- Carries one end of the fold-over handle on a robot's plastic lid; 1,500 a year, and as many mirrored.
- Datum: the axis of the handle's 8 mm pin, which must sit tight here.
- The lid's floor is 3 mm thick, its underside 14.3 below the axis. A slot of 10 × 19 in it lets this part up to the pin.
- Between the pin's head and the handle's inner wall there is 4.5 mm.
- Fixing points through the floor: 34 and 107 ahead of the axis, 13.5 inboard of the pin head's bearing face.
- Turned right over, the handle lies on the floor behind the axis. A user pulls with 50 N per side, or presses down with 25 N per side at the grip, 412 behind the axis.
- Damp, indoors. The plastic floor must not carry the handle's load alone.

Pressing on the grip levers the pin upward. If the handle bears 35 mm behind the axis, the floor there takes 25 × 412 / 35 = 294 N and the pin 294 − 25 = 269 N. Plastic alone would sag, so a steel beam runs under the floor, with its tail backing the floor some 5 mm inboard of where the handle bears. The lid's side wall stands under the floor at that point, so the plastic between wall and tail is held on both sides.

It is 4 mm S235, laser cut, folded once and powder coated. The flange takes two M4 screws. The web stands on edge, and its lug rises through the slot with 5 mm of metal round the reamed 8 mm hole. Four millimetres also fits the 4.5 mm gap.

The weakest section is 13 mm deep, between flange and lug. If the tail took all the load and the side wall none, it would see 294 × 50 − 269 × 15 = 10,700 N mm, or about 95 MPa, against 235. The flange ends 11 mm short of the lug, so that the fold doesn't distort the pin's seat.

The model, in build123d:

```python
"""Handle bracket left, as seen from the robot's front.

The origin is the middle of the lid's top face; x runs to the right, y rearward and z up.
The pin's axis lies at y = 152, z = -13.7, and its head bears at x = -178.5.
"""

import math
from build123d import *

WALL = 3  # thickness of the lid's floor
SEAT_Z = -25  # top of the lid's floor, on which the handle lies
HANDLE_PIVOT_Y = 152
HANDLE_PIVOT_Z = -13.7
LUG_X = 178.5
LUG_T = 4
LUG_R = 9
HANDLE_BEAM = (30, 132, 187)
HANDLE_SCREWS = [(165, y) for y in (45, 118)]
X = Vector(1, 0, 0)
Z = Vector(0, 0, 1)
CUT = Mode.SUBTRACT


def front_view(y):
    """A sketch plane at y with x to the right and z up; it extrudes toward -y."""
    return Plane.XZ.offset(-y)


def side_view(x):
    """A sketch plane at x with y to the right and z up; it extrudes toward +x."""
    return Plane.YZ.offset(x)


def rod(d, at, way, length, draft=0):
    """A cylinder from a point along a way; with draft it narrows."""
    plane = Plane(origin=at, z_dir=way)
    if draft:
        return Solid.make_cone(d / 2, d / 2 - length * math.tan(math.radians(draft)), length, plane)
    return Solid.make_cylinder(d / 2, length, plane)


def holes(d, places, way, length, draft=0):
    add([rod(d, at, way, length, draft) for at in places], mode=CUT)


def outline(*corners):
    """A face through corners (u, v) or (u, v, radius)."""
    face = Face(Wire.make_polygon([c[:2] for c in corners]))
    for c in corners:
        if len(c) > 2:
            face = face.fillet_2d(c[2], [face.vertices().sort_by_distance((*c[:2], 0))[0]])
    return face if face.normal_at().Z > 0 else -face


def prism(plane, face, length):
    return Solid.extrude(plane * face, plane.z_dir * length)


def folded(t, *line, r=None):
    """The section of sheet t thick that lies left of a line of points, with bends of inside radius r."""
    points = [Vector(*p) for p in line]
    ways = [(b - a).normalized() for a, b in zip(points, points[1:])]
    left = [Vector(-w.Y, w.X) for w in ways]
    one, other = [line[0]], [tuple(points[0] + left[0] * t)[:2]]
    for p, a, b in zip(points[1:], left, left[1:]):
        inside = a.cross(b).Z < 0
        one.append((p.X, p.Y, (r or t) + t * (not inside)))
        other.append((*tuple(p + (a + b) * (t / (1 + a.dot(b))))[:2], (r or t) + t * inside))
    return outline(*one, line[-1], tuple(points[-1] + left[-1] * t)[:2], *other[::-1])


s = -1

(front, end, rear), y, r, top = HANDLE_BEAM, HANDLE_PIVOT_Y, LUG_R, SEAT_Z - WALL
x, bend, crown = LUG_X + LUG_T, top - 2 * LUG_T, HANDLE_PIVOT_Z + r
web = outline((front, bend), (front, top - 18, 4), (y, top - 24, 30), (rear, top - 14, 4), (rear, top, 2),
              (y + r, top), (y + r, crown, r - 0.5), (y - r, crown, r - 0.5), (y - r, bend - 2, 3), (end, bend - 2), (end, bend))
with BuildPart() as bracket:
    add(prism(side_view(LUG_X), web, LUG_T))
    add(prism(front_view(end), folded(LUG_T, (x, bend - 1), (x, top), (HANDLE_SCREWS[0][0] - 8, top)), end - front))
    holes(8, [(LUG_X, y, HANDLE_PIVOT_Z)], X, LUG_T)
    holes(4.5, [(*at, top) for at in HANDLE_SCREWS], -Z, LUG_T)
    if s < 0:
        mirror(about=Plane.YZ, mode=Mode.REPLACE)

result = bracket.part
```
